A gripper lifts coils by the bore with three jaws, 120 degrees apart, and needs a frame that carries their pivots. It screws up against a hexagonal hub, 130 mm across flats and bored through at 25 mm, by three M12 screws on a 66 mm circle, midway between the jaws. Take the hub's underside as datum. Each jaw's pivot block stands on the frame there, 50 mm wide and from 235 to 305 mm radius, with M10 threads from below at 247 and 291 mm. The jaw pin is 20 mm above datum and pushes inward with up to 4.1 kN. Each jaw has two side plates, 54 mm apart inside, that straddle the frame and swing in to 178 mm radius. Weight counts at the arm's tip. Build rate: 40 a year.

One flat piece with three arms needs no welds and keeps the pivots true to each other. I cut it from 20 mm plate by laser, in 6061-T6 because it hangs at the end of a long arm.

The jaw plates leave 54 mm, so each arm is 44 mm wide, with 5 mm free on both sides. Inside 166 mm radius no side plate reaches, and there the arm widens steadily into a 170 mm disc under the hub.

The pin's force acts 30 mm above the plate's middle, which bends the arm with 123 Nm. At the inner M10 hole, where 33 mm of width is left, bending and thrust come to about 62 MPa. The holes are plain clearance, 11 mm for the blocks and 13.5 mm for the hub.

CAD program (CadQuery, mm):

```python
"""Spider. z = 0 is its underside; its top, at z = 20, lies against the hub's underside, the datum."""

import math
import cadquery as cq

JAW_ANGLES = (180, 60, -60)
HUB_BORE = 25
HUB_PCD = 66
SPIDER_T, SPIDER_R, SPIDER_W, SPIDER_HUB = 20, 305, 44, 85
BLOCK_SCREWS = (247, 291)
JAW_TOE = (186, 166)


def polar(r, degrees):
    return r * math.cos(math.radians(degrees)), r * math.sin(math.radians(degrees))


HUB_SCREWS = [polar(HUB_PCD / 2, a + 60) for a in JAW_ANGLES]

arm = (
    cq.Workplane("XY")
    .polyline([(0, -1.5 * SPIDER_W), (JAW_TOE[0] - 20, -SPIDER_W / 2), (SPIDER_R, -SPIDER_W / 2), (SPIDER_R, SPIDER_W / 2),
               (JAW_TOE[0] - 20, SPIDER_W / 2), (0, 1.5 * SPIDER_W)])
    .close()
    .extrude(SPIDER_T)
    .edges("|Z and >X")
    .fillet(5)
)

spider = cq.Workplane("XY").circle(SPIDER_HUB).extrude(SPIDER_T)
for a in JAW_ANGLES:
    spider = spider.union(arm.rotate((0, 0, 0), (0, 0, 1), a))

spider = (
    spider.faces(">Z")
    .workplane(origin=(0, 0, 0))
    .hole(HUB_BORE)
    .pushPoints(HUB_SCREWS)
    .hole(13.5)
    .pushPoints([polar(r, a) for a in JAW_ANGLES for r in BLOCK_SCREWS])
    .hole(11)
)

result = spider
```
